A channel-shaped hand lever, 34.5 mm wide outside with 3 mm flanges, needs a cross pin at two places: one holds the hook of a 2.3 mm wire spring that pulls up to 140 N, the other a chain link of 4 mm wire. Spring and chain must stay in the middle of the channel. The back flange has a 7.6 mm hole and the front flange a 5.1 mm hole, countersunk at 90° to 7 mm on its outside; the lever swings between walls 36 mm apart, so nothing may stand out from the flanges. The pins are never taken out again, and with two to a lever, 8,000 are used a year.

Since the pin stays in for good, I rivet it: its end is spun over into the front flange's countersink and finishes flush, 7 mm across. That needs a soft steel, so it is 23MnB4 bright bar, 7.5 mm thick, left unhardened.

Riveting could squeeze the channel shut. A shoulder 3 mm back from the front end bears on the inside of the front flange and takes the blow, while the other end lies plain in the back flange's hole.

A waist, 5.5 mm thick and 4.5 mm long, keeps hook or chain in the middle; the 4 mm chain wire just fits, so one pin serves both places. The waist is also the weakest section. Half of 140 N on an arm of about 16 mm is 1.1 N m, or some 70 MPa. Only the waist and the rivet end are turned.

CAD program (CadQuery, mm):

```python
"""Anchor pin, drawn as riveted. It is turned with a plain end, 5 mm thick and about 3.5 mm long, to pass the front flange's hole."""

import cadquery as cq

GAP = 36
SIDE_PLAY = 0.75
STACK = GAP - 2 * SIDE_PLAY  # over the lever's flanges
ANCHOR_D = 7.5
ANCHOR_END = 5
ANCHOR_SINK = 7
WAIST_D, WAIST_L = 5.5, 4.5  # keeps the spring's hook, or the chain, in the middle of its pin
SHEET = 3


def turned(profile):
    """A round piece from its outline (radius, z), bottom to top."""
    return (
        cq.Workplane("XZ")
        .polyline([(0, profile[0][1]), *profile, (0, profile[-1][1])])
        .close()
        .revolve(360, (0, 0, 0), (0, 1, 0))
    )


def waisted(shoulder):
    """From the middle of the pin to the root of its thin end."""
    return [(WAIST_D / 2, WAIST_L / 2), (ANCHOR_D / 2, WAIST_L / 2), (ANCHOR_D / 2, shoulder), (ANCHOR_END / 2, shoulder)]


end = [(ANCHOR_END / 2, (STACK - ANCHOR_SINK + ANCHOR_END) / 2), (ANCHOR_SINK / 2, STACK / 2)]

result = turned([(ANCHOR_D / 2, -STACK / 2), (ANCHOR_D / 2, -WAIST_L / 2), (WAIST_D / 2, -WAIST_L / 2), *waisted(STACK / 2 - SHEET), *end])
```
